Design the piece that spreads the load under one side of a robot's welded stainless tower frame. Two uprights of 25 mm square tube stand on it, and it bolts down to a flat deck.

Datum: a 6 mm locating pin that rises 8 above the deck. The M8 bolts are 28 ahead and 28 behind it. The uprights' centres are 150 ahead and 170 behind. The frame's other side has its own pin, 250 away, and welding will pull the two sides slightly out of place. Across, you have 22 to each side of the pin, between cable fittings.

A push on the handle tilts the frame forwards with 55 N·m on this side, so the rear upright pulls up with 173 N. Peroxide may drip here. Two per robot make 400 a year.

The rear upright pulls up 142 mm beyond the nearest bolt, which bends the foot with 173 × 142 = 24,600 N·mm. The weakest section is through the bolt hole, where 31 of 40 mm remain. At 8 mm thick its modulus is 331 mm³, so the stress is 74 MPa, a little over a third of the yield of 304 stainless.

That steel suits the peroxide and welds to the frame. The foot is a flat laser-cut bar, 40 by 360 mm with 4 mm corners. It reaches 20 mm past each upright's centre, so there is a ledge of 7.5 mm round the tube for the weld.

The pin's hole is 6.8 mm, and the bolts' are 9. That play lets the welded frame drop over both pins even when its sides have moved a little. At 8 mm thick the foot ends level with the pin's tip.

The part in build123d (millimetres):

```python
"""Frame foot."""

from build123d import *

SIDES = (1, -1)
CLEAR = {3: 3.4, 4: 4.5, 5: 5.5, 6: 6.6, 8: 9}  # ISO 273 clearance holes
EDGE_R = 4
TOWER_BOLT_Y = 28
DOWEL_D = 6
FRAME_Y = (-150, 170)
FOOT_W, FOOT_T = 40, 8
FRAME_MID = sum(FRAME_Y) / 2


def holes(points, d):
    """Round holes in the sketch that is being drawn."""
    with Locations(*points):
        Circle(d / 2, mode=Mode.SUBTRACT)


with BuildPart() as foot:
    with BuildSketch():
        with Locations((0, FRAME_MID)):
            RectangleRounded(FOOT_W, FRAME_Y[1] - FRAME_Y[0] + FOOT_W, EDGE_R)
        holes([(0, side * TOWER_BOLT_Y) for side in SIDES], CLEAR[8])
        holes([(0, 0)], DOWEL_D + 0.8)
    extrude(amount=FOOT_T)

result = foot.part
```
